Under the round barrel of a robot's water nozzle hangs a linear actuator that pushes a sleeve along the barrel with up to 600 N, and something must carry it there, in spray; 30 a year. The barrel is 96 mm across, and the sleeve's rear edge, the datum, never comes further back; the barrel is plain for 80 mm behind it. The actuator's flat top lies 62 mm below the barrel's axis, from 43 mm behind the datum to 15 mm ahead and from 12 mm on one side to 102 mm on the other; its rod runs 73 mm below the axis and 20 mm to the side, and two M6 screws pass up through it into the barrel, 9 and 34 mm behind the datum.

The part only has to fill the space between a round barrel and a flat actuator without rocking, so it is a small saddle block, milled from 6061. Its top is hollowed to the barrel's 48 mm radius and its underside is flat, which leaves 14 mm of height in the middle.

The push acts 25 mm below the barrel's surface: 600 x 25 = 15 N m. Over the 25 mm between the screws that is 600 N of extra pull in one of them, little for an M6. The rod's 20 mm offset adds 600 x 20 / 25 = 480 N sideways at each, which clamping holds. The block is 41 mm long, 8 mm past each screw, and ends 1 mm short of the sleeve.

It is 22 mm wide, so it stays within the actuator's near edge and still leaves about 8 mm of metal beside each 6.6 mm hole. The screws clamp actuator, block and barrel together, so the block needs no threads of its own.

The part in OpenSCAD (millimetres):

```openscad
// Actuator post. Y up from the barrel's axis, Z forward along it; the sleeve's rear edge, the datum, is at Z = 240.

$fn = 96;

CLEAR_M6 = 6.6;
BARREL_D = 96;
ACTUATOR_TOP = -62;
POST_SCREWS = [206, 231];
eps = 0.01;


module panel(x0, x1, y0, y1) {
    translate([x0, y0]) square([x1 - x0, y1 - y0]);
}


// Holes along Y, from the face at ACTUATOR_TOP into the metal.
module drill(places, d, depth) {
    for (z = places)
        translate([0, ACTUATOR_TOP - eps, z])
            rotate([-90, 0, 0])
                cylinder(d = d, h = depth + eps);
}


difference() {
    translate([0, 0, POST_SCREWS[0] - 8])
        linear_extrude(height = POST_SCREWS[1] - POST_SCREWS[0] + 16)
            difference() {
                panel(-11, 11, ACTUATOR_TOP, -40);
                circle(d = BARREL_D, $fn = 360);
            }
    drill(POST_SCREWS, CLEAR_M6, 26);
}
```
